A camera sits on a quick-release plate that slides along y on a drone's gimbal. Two of these parts, one on each side, hold the plate down.

Datum: the plate's underside, on its centre line.

- The plate's flange is 38 mm wide and 3 mm thick; above it the plate is 32 mm wide, up to z = 8.
- The camera's underside is at z = 9 and passes over the part.
- The base's top is at z = −0.3, with M3 threads at x = 24, y = ±14. Its edge is at x = 42 near the middle, and slopes in beyond y = ±17.
- A screw at x = 16.5, 21 mm from the middle in y, clamps the flange upward with up to 500 N.
- The 2 kg camera may tilt up to 120° either way from level, so it can hang from the plate.
- The same part serves both sides, turned round.
- 1,000 a year.

Clamping is the heaviest load, well above the camera's 20 N. The part is a block with a lip that reaches over the flange from x = 16.2 to 19, an overlap of 2.8 mm. The lip is 3 mm thick. If only 10 mm of its length carries the 500 N, the stress is 500 × 2.7 / 15 = 90 MPa, which aluminium 6061-T6 bears easily.

Under the lip there is 3.3 mm for the 3 mm flange, and 0.2 mm at the side, so a released plate slides freely. The block is 6.3 mm high. Its two screw heads are sunk 2 mm and end at z = 7, below the camera.

It is 44 mm long, to reach over the clamping screw's centre, and symmetrical about its middle, so one part does for both sides. Its outer corners are cut off to follow the base. It is milled from plate.

The model, in build123d:

```python
"""Plate jaw. Its lip lies over the camera plate's flange; its screws are sunk, so that the camera slides over them."""

from math import radians, sin, tan
from build123d import *

PLATE_PLAY = 0.3
JAW_SCREWS = ((24, -14), (24, 14))
JAW_H = 6
JAW_SUNK = 2


def upward(edges):
    face = Face(Wire(edges))
    return face if face.normal_at().Z > 0 else -face


def outline(*corners, r=0):
    """A face through corners (u, v) or (u, v, radius)."""
    if sum(a[0] * b[1] - a[1] * b[0] for a, b in zip(corners, corners[1:] + corners[:1])) < 0:
        corners = corners[::-1]
    points, ends, edges = [Vector(*c[:2]) for c in corners], [], []
    for k, p in enumerate(points):
        radius = corners[k][2] if len(corners[k]) > 2 else r
        back, on = (points[k - 1] - p).normalized(), (points[(k + 1) % len(points)] - p).normalized()
        half = radians(back.get_angle(on)) / 2
        ends.append((p + back * radius / tan(half), p + (back + on).normalized() * radius * (1 / sin(half) - 1), p + on * radius / tan(half)))
    for k, (first, middle, last) in enumerate(ends):
        edges.append(Edge.make_line(ends[k - 1][2], first))
        if first != last:
            edges.append(Edge.make_three_point_arc(first, middle, last))
    return upward(edges)


def oblong(u0, u1, v0, v1, r=0):
    return outline((u0, v0), (u1, v0), (u1, v1), (u0, v1), r=r)


def pad(faces, z0, z1, taper=0, plane=Plane.XY, mode=Mode.ADD):
    """Extrudes faces from z0 to z1 of the plane; with a taper they narrow toward z1."""
    for face in faces if isinstance(faces, list) else [faces]:
        placed = plane.offset(z0) * (face if z1 > z0 else -face)
        extrude(placed, abs(z1 - z0), dir=placed.normal_at(), taper=taper, mode=mode)


def pocket(faces, z0, z1, taper=0, plane=Plane.XY):
    pad(faces, z0, z1, taper, plane, Mode.SUBTRACT)


def holes(d, spots, z0, z1):
    add([Solid.make_cylinder(d / 2, abs(z1 - z0), Plane((*p, min(z0, z1)))) for p in spots], mode=Mode.SUBTRACT)


with BuildPart() as part:
    pad(outline((16.2, -22), (25, -22), (30, -17), (30, 17), (25, 22), (16.2, 22), r=1), -PLATE_PLAY, JAW_H)
    pocket(oblong(10, 19.2, -30, 30), -PLATE_PLAY, 3)
    holes(3.2, JAW_SCREWS, -PLATE_PLAY, JAW_H)
    holes(6, JAW_SCREWS, JAW_H - JAW_SUNK, JAW_H)

result = part.part
```
